A drone's folding arm turns under this plate, which closes the hinge from above and gives the arm its two click positions. Take the pivot at the arm's top face as origin, x outward along the open arm, z up, in mm. Seen from above, the arm folds 130° clockwise between stops in the body. It carries a sprung 3 mm ball at (5.8, 0), pressed up with 6.7 N, which must hold it against either stop against 13 N mm. The arm's bore is 6.25 mm. The body offers a 5.85 mm half post that ends at z -5 and a seat at (-18.5, 0, -9.1), each with a 3.4 mm spigot and a 1.7 mm screw from below. The fuselage notch around the plate is 17.8 mm wide at z 0.1, narrows upward by 3° a side and ends at z 3.5. Inboard, walls of the body bound the plate along a line from (-25.1, 8.75) to (-35.2, -8.75), slanted 30° because the open arm is swept. A hard landing pries up with 40 N at the outer end. 200,000 a year.

Holding the arm against its stop is the main task. Each dimple's centre lies 6° past a stop, so the ball never reaches the bottom and keeps pushing on a 30° flank: 6.7 N x tan 30° x 5.8 mm = 22 N mm, against the 13 required.

The plate is moulded in ABS, 3.2 mm thick and 17.5 mm wide. Its sides lean 4°, a little more than the notch's, so the gap doesn't close toward the top. Away from the ball's track and the posts it is cored out from below to save mass.

Two posts grow from the underside. The 6 mm one completes the pivot and the 5.6 mm one stands on the inboard seat. Sockets in their ends take the spigots, and cored 1.35 mm holes take the screws, so no fastener shows from above.

The model, in build123d:

```python
"""Hinge plate B. Here z counts from the ground, so the arm's top face lies at 41."""

from math import cos, radians, sin, tan
from build123d import *

UP = (0, 0, 1)
DOWN = (0, 0, -1)
DRAFT = 0.7
TIGHT_COVE = 0.5
BIG_PILOT = 1.35
SWEEP = 30
FOLD = 130
ARM_LOW = 32
ARM_TOP = 41
ROOT_R = 7.1
PLATE_HALF = 8.75
PLATE_REACH = 26
PLATE_T = 3.2
CHEEK_TOP, PLATE_LOW = ARM_LOW - 0.1, ARM_TOP + 0.1
POST_D, POST_SPLIT, STUB_SCREW = 6, 36, -18.5  # the post's lower half stands on the body and carries the arm while the plate goes on
BALL_D = 3
BALL_AT = 5.8
BALL_CLICK = 0.55
DIMPLE_FLANK, DIMPLE_PAST = 30, 6  # each dimple lies past its stop, so that the greased ball presses the arm against it


def peg(at, d, length, way=UP, draft=DRAFT, mode=Mode.ADD):
    """A round boss that is d across at its start and narrows by the draft along its way."""
    plane = Plane(at, z_dir=way)
    end = d / 2 - length * tan(radians(draft))
    add(Solid.make_cone(d / 2, end, length, plane) if draft else Solid.make_cylinder(d / 2, length, plane), mode=mode)


def bore(at, d, length, way=UP, draft=0):
    peg(at, d, length, way, draft, Mode.SUBTRACT)


def pilot(at, d, depth, way=UP):
    """The cored hole of a tapping screw, with its lead-in."""
    bore(at, d, depth, way, 0.5 if depth > 7 else 0)
    bore(at, d + 0.5, 0.3, way, 45)


def outline(points, r=0):
    with BuildSketch() as sketch:
        Polygon(*points, align=None)
        if r:
            fillet(sketch.vertices(), r)
    return sketch.face()


def prism(face, z0, z1, draft=0, mode=Mode.ADD, plane=Plane.XY):
    """The face raised (or sunk) from z0 to z1 of the plane, narrowing by the draft."""
    solid = extrude(face, amount=abs(z1 - z0), taper=draft, mode=Mode.PRIVATE).solid()
    if solid.center().Z * (z1 - z0) < 0:
        solid = solid.mirror(Plane.XY)
    add(plane.offset(z0) * solid, mode=mode)


def way(heading, rise=0):
    return Vector(cos(radians(heading)) * cos(radians(rise)), sin(radians(heading)) * cos(radians(rise)), sin(radians(rise)))


def plate_end(hand, n, reach):
    """Where a line n beside a hinge plate's middle is `reach` inboard of the pivot."""
    return (-(reach + hand * n * sin(radians(SWEEP))) / cos(radians(SWEEP)), n)


def plate_plan(hand, half=PLATE_HALF, reach=PLATE_REACH):
    with BuildSketch() as plan:
        with BuildLine():
            Polyline((0, half), plate_end(hand, half, reach), plate_end(hand, -half, reach), (0, -half))
            ThreePointArc((0, -half), (half, 0), (0, half))
        make_face()
    return plan.face()


def hinge_plate(hand):
    top = PLATE_LOW + PLATE_T
    with BuildPart() as plate:
        prism(plate_plan(hand), PLATE_LOW, top, 4)
        fillet(plate.edges().group_by(Axis.Z)[-1], 0.9)
        prism(plate_plan(hand, PLATE_HALF - 2.5, 18), top, top - 0.5, 25, Mode.SUBTRACT)
        with BuildSketch(Plane.XY.offset(PLATE_LOW)):  # cored out, but for the ball's track
            Circle(ROOT_R)
            Circle(POST_D / 2 + 1.3, mode=Mode.SUBTRACT)
            add(outline([(0, 0), (-PLATE_HALF, 0), (-PLATE_HALF, -hand * PLATE_HALF), (PLATE_HALF, -hand * PLATE_HALF)]), mode=Mode.INTERSECT)
            add(outline([(-5, -hand * 4), (-5, 0), (-7.5, 0), (-7.5, hand * 4), (-11, hand * 4), (-11, -hand * 4)]))
            add(outline([(-11, 4), (-17, 6), plate_end(hand, 6, 24), plate_end(hand, -6, 24), (-17, -6), (-11, -4)]))
            fillet(vertices(), TIGHT_COVE)
        extrude(amount=PLATE_T - 1.7, mode=Mode.SUBTRACT)
        peg((0, 0, PLATE_LOW), POST_D, PLATE_LOW - POST_SPLIT, DOWN, 0.5)
        peg((STUB_SCREW, 0, top - 1.7), 5.6, top - 1.7 - CHEEK_TOP, DOWN)
        for a, foot in ((0, POST_SPLIT), (STUB_SCREW, CHEEK_TOP)):
            bore((a, 0, foot), 3.55, 0.8, UP, 10)
            pilot((a, 0, foot + 0.8), BIG_PILOT, top - 2.8 - foot)
        flank = radians(DIMPLE_FLANK)
        apex = BALL_CLICK + BALL_D / 2 * (1 / cos(flank) - 1) + BALL_AT * radians(DIMPLE_PAST) * tan(flank)
        for angle in (-DIMPLE_PAST, FOLD + DIMPLE_PAST):  # the ball clicks in here
            bore(way(hand * angle) * BALL_AT + Vector(0, 0, PLATE_LOW), 2 * apex / tan(flank), apex - 0.15, UP, 90 - DIMPLE_FLANK)
    return plate.part


with BuildPart() as plate:
    add(hinge_plate(1))
    mirror(about=Plane.XZ, mode=Mode.REPLACE)

result = plate.part
```
